Each linear axis of a laser cutter needs its long sides closed against slag and dust. Design one side; it serves left and right. Measure height from the underside of the axis's base plate and depth inward from the plate's long edge.

The base plate is 15 thick and 1158 long, with M5 threads 21.5 in, at mid-length and 495 to each side. A carriage runs the full length; its flank lies 17.5 in above height 99, and 35.5 in below that. A flat bellows cover closes the top: its edge lies 4 in, its underside is at 119 and it is 18 thick. A small steel ledge, fixed to your part, carries that edge. A beam passes over everything at 145. End plates close the ends.

The only loads are a leaning hand and the cover's weight. We build 800 a year.

A folded channel does this in one piece: 2 mm DC01, laser cut, bent and powder coated, as long as the base plate. The steel also takes the ledge's spot welds.

The wall stands flush with the plate's edge, which leaves 2 mm beside the bellows. At the top a lip turns 14 mm inward. It covers the bellows' edge by 10 mm, so falling slag cannot get past, and still clears the carriage by 3.5. With the top at 140, the lip's underside is 1 mm above the bellows and the beam passes 5 mm over it.

The foot turns 30 mm inward and takes three M5 screws. Their heads begin nearly 17 mm in, beyond the tip of the lip, so a straight key reaches them from above.

The part in OpenSCAD (millimetres):

```openscad
// Y guard.

$fn = 96;
eps = 0.01;

Y_W = 335;
Y_L = 1158;
Y_H = 140;
Y_BASE = 15;
GUARD_T = 2;
GUARD_HOLES = [for (y = [-495, 0, 495]) [146, y, Y_BASE]];
GUARD_HOLE_D = 5.5;
GUARD_FOOT = 30;
GUARD_LIP = 14;

// Rounded outline of the guard, drawn in by inset, running on past the flange ends.
module outline(inset, r) {
    translate([-2 * GUARD_FOOT, Y_BASE + inset])
        offset(r = r) offset(delta = -r)
            square([2 * GUARD_FOOT - inset, Y_H - Y_BASE - 2 * inset]);
}

// Folded sheet; inside radii of one thickness.
module section() {
    intersection() {
        difference() {
            outline(0, 2 * GUARD_T);
            outline(GUARD_T, GUARD_T);
        }
        // Flange ends
        union() {
            translate([-GUARD_FOOT, 0])
                square([GUARD_FOOT + 1, Y_H / 2]);
            translate([-GUARD_LIP, 0])
                square([GUARD_LIP + 1, Y_H + 1]);
        }
    }
}

module holes(places, d, depth) {
    for (p = places)
        translate([p.x, p.y, p.z - eps])
            cylinder(d = d, h = depth + 2 * eps);
}

module guard() {
    difference() {
        rotate([90, 0, 0])
            linear_extrude(height = Y_L, center = true)
                section();
        translate([-Y_W / 2, 0, 0])
            holes(GUARD_HOLES, GUARD_HOLE_D, GUARD_T);
    }
}

guard();
```
